To bolt down the 2 mm steel deck of a spin coater from inside its cabinet, without piercing the deck, M6 studs are needed on its underside, and three of these parts carry them. Each lies between the deck and a cabinet flange 3 mm below it; the flange is 28 mm wide, its first 3 mm are taken by a bend, and along a line 15 mm from the wall's face it has 8 mm holes: a middle one, one 220 mm to one side and one 235 mm to the other, with 258 mm free to each side of the middle. The nine studs together hold the deck against an off-centre mask's turning pull of 225 N, in indoor air at 20 to 25 °C, and 120 parts are needed a year.

Studs set straight into the deck would need holes through its top, where resist can be spilled. A strip beneath it carries them instead, and the deck covers their heads.

The strip is laser cut from 3 mm DC01, which fills the gap to the flange and spot welds readily to a steel deck. It is 24 mm wide: centred on the line of holes, it starts where the flange's bend ends and stops 1 mm short of the free edge, so it lies flat. Its length of 510 mm carries all three studs in one piece, so their spacing is set by the cutting and not by the welder.

The studs are pressed into 6 mm holes at the flange's spacing, 220 and 235 mm from the middle one. In the flange's 8 mm holes they have 1 mm all round, which takes up errors of folding and welding. Shared evenly, the mask's pull is only 225 / 9 = 25 N a stud.

CAD program (OpenSCAD, mm):

```openscad
// Deck cleat.

$fn = 96;

eps = 0.01;

cleat = [24, 510, 3];
cleat_studs = [[0, -220], [0, 0], [0, 235]];
corner_r = 3;
stud_d = 6;

module slab(w, d, r, h) {
    linear_extrude(h)
        offset(r)
            square([w - 2 * r, d - 2 * r], center = true);
}

module drill(d, depth, points) {
    for (p = points)
        translate([p[0], p[1], -eps])
            cylinder(d = d, h = depth + 2 * eps);
}

difference() {
    slab(cleat[0], cleat[1], corner_r, cleat[2]);
    drill(stud_d, cleat[2], cleat_studs);
}
```
